The handles of a walker for older people are aluminium tubes, 50.8 mm outside and 47.8 mm inside, cut off square at the rear where the wearer steps in. Each open end has to be closed for good, so that rain stays out and no finger or sleeve catches on the cut edge, and the closure must survive knocks against door frames. It is painted together with the tube, and the pilot series takes 100 a year.

Closed for good, and painted with the tube: that points to a welded aluminium cap, not a plastic plug that a knock can drive out. It is turned from 6061-T6 bar.

The face is a 2 mm disc of the tube's own 50.8 mm diameter, so nothing stands out to catch a sleeve, and a 0.6 mm chamfer breaks its rim. A spigot of 47.5 mm diameter enters the tube by 5 mm with 0.15 mm of play a side. That centres the cap while it is welded. The spigot is bored out to a 2 mm wall, since it only locates, and its leading edge is chamfered by 0.5 mm to find the bore.

The model, in OpenSCAD:

```openscad
// Handle cap.

$fn = 96;

BAR_D = 50.8;
SPIGOT_D = 47.5;
END_CAP_T = 2;
SPIGOT_L = 5;
SPIGOT_WALL = 2;
CAP_CHAMFER = 0.6;
SPIGOT_CHAMFER = 0.5;

// Half the section of a round piece.
module end_cap_profile() {
    bar = BAR_D / 2;
    spigot = SPIGOT_D / 2;
    polygon([
        [0, END_CAP_T],
        [bar - CAP_CHAMFER, END_CAP_T],
        [bar, END_CAP_T - CAP_CHAMFER],
        [bar, 0],
        [spigot, 0],
        [spigot, -SPIGOT_L + SPIGOT_CHAMFER],
        [spigot - SPIGOT_CHAMFER, -SPIGOT_L],
        [spigot - SPIGOT_WALL, -SPIGOT_L],
        [spigot - SPIGOT_WALL, 0],
        [0, 0]
    ]);
}

rotate_extrude() end_cap_profile();
```
